A driverless rack carrier rolls at the rear on two swivel casters, and each needs a seat that fills the 20 mm between its top plate (80 mm lengthwise, 100 across, 5 thick) and the flat underside of the 8 mm steel chassis plate. Measured from the swivel axis, the caster is held by four M8 × 16 screws driven from below at ±29 mm lengthwise and ±39 mm across, while an M6 thread is tapped through the chassis plate from above at 22 mm forward and within 1 mm of the centre line, and the tap needs room to come out underneath. Each seat passes up to 1.6 kN upward close to a dusty floor, and 300 are needed a year.

The seat is a solid block in compression, so I cut it from 20 mm S235 plate by laser and weld it under the chassis plate. Its outline is the caster's own, 80 × 100 mm, with 10 mm corners.

The four M8 threads are drilled and tapped from below after welding, so weld distortion can't shift their pattern. The screws reach 16 − 5 = 11 mm into the pad. The thread is 13 mm deep and its core hole 15.5, which leaves 4.5 mm of steel closed above it.

A slot 20 mm wide runs from the front edge into a 44 mm hole in the middle. The M6 tap comes down into this slot. The screws stand outside it, so each keeps full metal round its thread. Powder coating follows with the welded frame.

The part in CadQuery (millimetres):

```python
"""Caster pad."""

import cadquery as cq

PITCH = {3: 0.5, 4: 0.7, 5: 0.8, 6: 1, 8: 1.25, 12: 1.75, 16: 2}
BASE_Z = 125
CASTER_H = 105
CASTER_PLATE = (80, 100)
CASTER_SCREWS = (58, 78)
CASTER_RELIEF, CASTER_PAD_T, CASTER_THREAD = 44, BASE_Z - CASTER_H, 13


def corners(length, width, centre=(0, 0)):
    return [(centre[0] + sx * length / 2, centre[1] + sy * width / 2) for sx in (-1, 1) for sy in (-1, 1)]


def tapped(body, points, size, depth):
    """Blind threads, drilled two pitches deeper."""
    drill = round(size - PITCH[size] + 0.01, 1)
    return (
        body.copyWorkplane(cq.Workplane("XY"))
        .pushPoints(points)
        .circle(size / 2)
        .cutBlind(depth)
        .pushPoints(points)
        .circle(drill / 2)
        .cutBlind(depth + 2 * PITCH[size])
    )


slot = (
    cq.Workplane("XY")
    .box(CASTER_PLATE[0], CASTER_PAD_T, CASTER_PAD_T, centered=(False, True, False))
    .translate((-CASTER_PLATE[0], 0, 0))
)

pad = (
    cq.Workplane("XY")
    .box(*CASTER_PLATE, CASTER_PAD_T, centered=(True, True, False))
    .edges("|Z")
    .fillet(10)
    .cut(slot)
    .faces(">Z")
    .workplane(origin=(0, 0, 0))
    .hole(CASTER_RELIEF)
)
pad = tapped(pad, corners(*CASTER_SCREWS), 8, CASTER_THREAD)

result = pad
```
